A warning lamp stands on a tube, 25 mm across, at the tail of a road robot, and the tube needs a foot on the deck that can be undone to replace it. Taking the tube's axis at deck level as datum, the deck's rear edge runs 4 mm ahead of it, and a bar under the deck offers four M5 threads at ±15 mm, 45 and 64 mm ahead; neighbours leave 35 mm to each side and 82 mm ahead. A knock of 50 N at the lamp's top, 520 mm up, brings 26 N m from any side, the lamp's 4 mm lead must come out downward behind the deck's edge, and 200 are made a year for outdoor use.

All the threads lie ahead of the tube, so the foot is an L: a column over the deck's edge and a toe 8 mm thick that reaches forward to the screws. The toe is 48 mm wide. At the first pair of screw holes 37 mm of it remain and see 26,000 / (37 × 8² / 6) = 66 MPa; the root has a 9 mm radius.

The side outline is milled from 6061-T6, the socket bored from above, and the part anodised. The column is 96 mm high. Its socket, 25.05 mm across and 56 deep, holds the tube over more than two diameters. Below it an 8 mm hole lets the lead out behind the deck.

A 63 mm saw, 2 mm thick, slits only the front wall. The rear wall, 9.5 mm thick, acts as the hinge, and two M5 screws across the slit close the socket on the tube. Loosened, they let it go without marks. The two rear edges have 8 mm bevels.

CAD program (CadQuery, mm):

```python
"""Mast foot."""

import cadquery as cq

CLEAR = {3: 3.4, 4: 4.5, 5: 5.5, 6: 6.6, 8: 9}  # clearance holes
MAST_D = 25
FOOT_W, FOOT_H, FOOT_TOE, FOOT_T, FOOT_FRONT, FOOT_REAR, FOOT_SOCKET = 48, 96, -74, 8, -28, 22, 56
FOOT_SLIT, FOOT_SLIT_Z, FOOT_SAW_D, FOOT_SAW_Y, FOOT_LEAD_D, FOOT_ROOT_R, FOOT_BEVEL = 2, 62, 63, -39, 8, 9, 8
FOOT_SOCKET_D = MAST_D + 0.05

FOOT_SEATS = [(15, -64), (-15, -64), (15, -45), (-15, -45)]
FOOT_CLAMP_SEATS = [(-20, z) for z in (68, 86)]

FOOT_SIDE = [(FOOT_TOE, 0), (FOOT_REAR, 0), (FOOT_REAR, FOOT_H), (FOOT_FRONT, FOOT_H), (FOOT_FRONT, FOOT_T), (FOOT_TOE, FOOT_T)]

x = FOOT_W / 2
foot = (
    cq.Workplane("YZ")
    .polyline(FOOT_SIDE)
    .close()
    .extrude(x, both=True)
    .edges(cq.selectors.NearestToPointSelector((0, FOOT_FRONT, FOOT_T)))
    .fillet(FOOT_ROOT_R)
    .edges("|Z")
    .edges(">Y")
    .chamfer(FOOT_BEVEL)
)

socket = (
    cq.Workplane("XZ")
    .polyline([
        (0, FOOT_H - FOOT_SOCKET),
        (FOOT_SOCKET_D / 2, FOOT_H - FOOT_SOCKET),
        (FOOT_SOCKET_D / 2, FOOT_H - 0.5),
        ((FOOT_SOCKET_D + 1) / 2, FOOT_H),
        (0, FOOT_H),
    ])
    .close()
    .revolve(360, (0, 0), (0, 1))
)
lead = cq.Workplane("XY").circle(FOOT_LEAD_D / 2).extrude(FOOT_H)

# the saw's slit
slit = (
    cq.Workplane("YZ")
    .center(FOOT_SAW_Y, FOOT_SLIT_Z + FOOT_H / 2)
    .slot2D(FOOT_H + FOOT_SAW_D, FOOT_SAW_D, 90)
    .extrude(FOOT_SLIT / 2, both=True)
)

foot = foot.cut(socket).cut(lead).cut(slit)

foot = (
    foot.copyWorkplane(cq.Workplane("XY", origin=(0, 0, FOOT_T)))
    .pushPoints(FOOT_SEATS)
    .hole(CLEAR[5], FOOT_T + 1)
)
foot = (
    foot.copyWorkplane(cq.Workplane("YZ", origin=(x, 0, 0)))
    .pushPoints(FOOT_CLAMP_SEATS)
    .hole(CLEAR[5], x)
)
foot = (
    foot.copyWorkplane(cq.Workplane("YZ", origin=(x, 0, 0)))
    .pushPoints(FOOT_CLAMP_SEATS)
    .hole(5, FOOT_W + 1)
)

result = foot
```
